- One of two stiffeners welded upright to the outside of a hanging sheet steel jaw.
- Datum: the jaw's top edge on its outer face; depth down, mm.
- The jaw is 5 thick. Its inner face is straight to depth 250, leans 17 inward by depth 330 and runs straight on to 412; the outer face runs parallel to it. Both bends are rounded.
- Slots through the jaw, 4.2 × 19.2, centred at depths 86 and 210. Nothing may stand out on the jaw's inner face.
- A bar 6 thick lies across the jaw's outer face from depth 347 to 391. It is slid in sideways after plating.
- The jaw is held at depth 39 and loaded with 362 N at depth 345; the two ribs must carry the bending.
- Free room outward from the upper face: 30.
- 160 a year, in damp air.

At the holding screws the bending is 362 N × 306 mm = 111 N m. Two ribs 22 mm deep and 4 mm thick take it at 111,000 / (2 × 4 × 22²/6) = 172 MPa, even if the sheet adds nothing. S355 yields at 355.

The rib is a flat laser-cut piece, because its back has to follow the jaw's two bends and a cut edge does that without forming. Two tabs find the slots and hold it square for welding. They are 4.5 mm long, so they end 0.5 mm inside the jaw's inner face. It is zinc plated together with the jaw.

The front edge tapers to 7 mm at the top. Below a depth of 345 mm, where the load comes in, it tapers again to 14 mm over the foot.

A notch bridges the bar with 0.5 mm of play above, below and over it, so that the bar still slides in after plating.

CAD program (CadQuery, mm):

```python
"""Centring rib."""

from math import atan2, degrees, radians, tan
import cadquery as cq

JAW_T, JAW_R = 5, 5
SHEET_T = 4
RIB_DEPTH = 22
RIB_NOSE = 7
RIB_SLANT = 20
TABS = (86, 210)
TAB_L = 19
TAB_H = 4.5
STEP, STEP_TOP, STEP_END = 17, 250, 330
CENTRING_RIB_KNEE, CENTRING_RIB_END, CENTRING_RIB_TOE = 345, 404, 14
BAR_H = 44
BAR_T = 6
BAR_TOP = 347
BAR_PLAY = 0.5


STEP_ANGLE = degrees(atan2(STEP, STEP_END - STEP_TOP))
STEP_SHIFT = JAW_T * tan(radians(STEP_ANGLE / 2))  # the outer face's corners lie so much lower


def rib(lower_corners):
    """A rib lying flat: the jaw's top edge at y = 0, depth toward -y, the upper part of its back on x = 0, its tabs toward +x."""
    # a corner with a third number is rounded to that radius
    corners = [(0, 0), (-RIB_NOSE, 0, 2), (-RIB_DEPTH, -RIB_SLANT, 2), *lower_corners]
    plate = cq.Workplane("XY").polyline([corner[:2] for corner in corners]).close().extrude(SHEET_T)
    for x, y, radius in (corner for corner in corners if len(corner) == 3):
        plate = (
            plate.edges("|Z")
            .edges(cq.selectors.NearestToPointSelector((x, y, SHEET_T / 2)))
            .fillet(radius)
        )
    tabs = (
        cq.Workplane("XY")
        .pushPoints([(TAB_H / 2, -depth) for depth in TABS])
        .rect(TAB_H, TAB_L)
        .extrude(SHEET_T)
    )
    return plate.union(tabs)


notch = STEP - BAR_T - BAR_PLAY  # the foot bar passes under the rib
top, bottom = BAR_PLAY - BAR_TOP, -BAR_TOP - BAR_H - BAR_PLAY

result = rib([
    (-RIB_DEPTH, -CENTRING_RIB_KNEE, 2), (STEP - CENTRING_RIB_TOE, -CENTRING_RIB_END, 2), (STEP, -CENTRING_RIB_END),
    (STEP, bottom), (notch, bottom), (notch, top), (STEP, top),
    (STEP, -STEP_END - STEP_SHIFT, JAW_R), (0, -STEP_TOP - STEP_SHIFT, JAW_R + JAW_T),
])
```
